This part holds a 305 mm loudspeaker inside a wooden case. Take the centre line at the case's band as datum. The driver bolts on from behind, centred 146.5 mm up, and needs a 280 mm opening and four M4 bolts at 45° on a 295 mm circle; it weighs 2 kg and pulls with 70 N when the case is jerked. The side walls' inner faces are 202 mm out at the band and lean in 4° both above and below it, and the top board is 301 mm up. Cleats on the walls take 3.5 mm screws at (±188.3, 37.9), (±184.1, 97.7), (±177.1, 197.5) and (±172.9, 257.3). The two front boards, which meet at the band, are glued flat on its front face. A grille with pale cloth is held by 3.5 mm screws from behind at (±161.1, 46.5) and (±147.1, 246.5). The amplifier's deck is 35 mm below the band. 2,000 a year.

A flat board does all of this, so I use 12 mm plywood, routed to outline and painted black so that it doesn't show through the pale cloth. The strips under the two front boards are masked and stay bare, since glue on paint holds only as well as the paint.

The outline follows the leaning walls with 0.5 mm free at the sides and top, so the board drops in without fitting. Its lower edge is 30 mm below the band. That gives the lower front board a strip to be glued to, and still clears the amplifier's deck by 5 mm.

The eight cleat holes are countersunk from the front, because the front boards lie flat over them and a raised head would hold them off. The driver's 4.5 mm holes are countersunk from the same side, and at the face 2.9 mm of wood remains between each countersink and the opening. The four grille holes are plain 4 mm, since their screws come from behind.

The model, in FreeCAD:

```python
"""Baffle."""

import FreeCAD as App
import Part
from FreeCAD import Vector
from math import cos, radians, sin, tan

HALF = 220
UP = 323
TAPER = 4
WALL = 18
TOP_T = 22
BAFFLE_T = 12
SIN, COS, TAN = (f(radians(TAPER)) for f in (sin, cos, tan))
UPPER = UP - TOP_T
CLEAT = 22
CLEAT_AT = (70, 230)
CLEAT_PITCH = 60
BORDER = 27
GRILLE_V = 293
BEAD_D = 4
CLOTH_GAP = 0.5
GRILLE_SCREW_IN = 24
GRILLE_SCREW_V = 100
CLOTH_IN = BEAD_D + CLOTH_GAP
DRIVER_V = GRILLE_V / 2
CUTOUT = 280
BOLT_CIRCLE = 295
BAFFLE_LOW = -30
BAFFLE_GAP = 0.5


def half(v, inset=0):
    """Half the case's width at the height v."""
    return HALF - abs(v) * TAN - inset / COS


def leaned(out, along):
    """x and v of a point measured out from, and up along, the upper right side."""
    return HALF + out * COS - along * SIN, out * SIN + along * COS


def four(x, y, at=(0, 0)):
    return [(at[0] + i * x, at[1] + j * y) for i in (-1, 1) for j in (-1, 1)]


def both(points):
    return [(s * x, y) for s in (-1, 1) for x, y in points]


CLEAT_SCREWS = both([leaned(-WALL - CLEAT / 2, s + i * CLEAT_PITCH / 2) for s in CLEAT_AT for i in (-1, 1)])
GRILLE_SCREWS = both([(half(v, BORDER + CLOTH_IN + GRILLE_SCREW_IN), v) for v in (DRIVER_V - GRILLE_SCREW_V, DRIVER_V + GRILLE_SCREW_V)])
DRIVER_BOLTS = four(*[BOLT_CIRCLE / 2 * cos(radians(45))] * 2, (0, DRIVER_V))


def tapered(inset, low, high):
    """The case's outline between two heights, drawn in by inset at the sides."""
    right = [(half(v, inset), v) for v in ([low, 0, high] if low < 0 < high else [low, high])]
    points = [Vector(x, v, 0) for x, v in right + [(-x, v) for x, v in right[::-1]]]
    return Part.Face(Part.makePolygon(points + points[:1]))


def baffle_outline():
    return tapered(WALL + BAFFLE_GAP, BAFFLE_LOW, UPPER - BAFFLE_GAP)


def holes(points, diameter):
    return [Part.makeCylinder(diameter / 2, BAFFLE_T, Vector(x, y, 0)) for x, y in points]


def countersinks(points, diameter):
    """90 degree countersinks in the front face."""
    r = diameter / 2
    return [Part.makeCone(0, r, r, Vector(x, y, BAFFLE_T - r)) for x, y in points]


result = baffle_outline().extrude(Vector(0, 0, BAFFLE_T))
result = result.cut(holes([(0, DRIVER_V)], CUTOUT) + holes(GRILLE_SCREWS, 4))
result = result.cut(holes(CLEAT_SCREWS, 4) + holes(DRIVER_BOLTS, 4.5))
result = result.cut(countersinks(CLEAT_SCREWS, 7.2) + countersinks(DRIVER_BOLTS, 9.2))
Part.show(result)
```
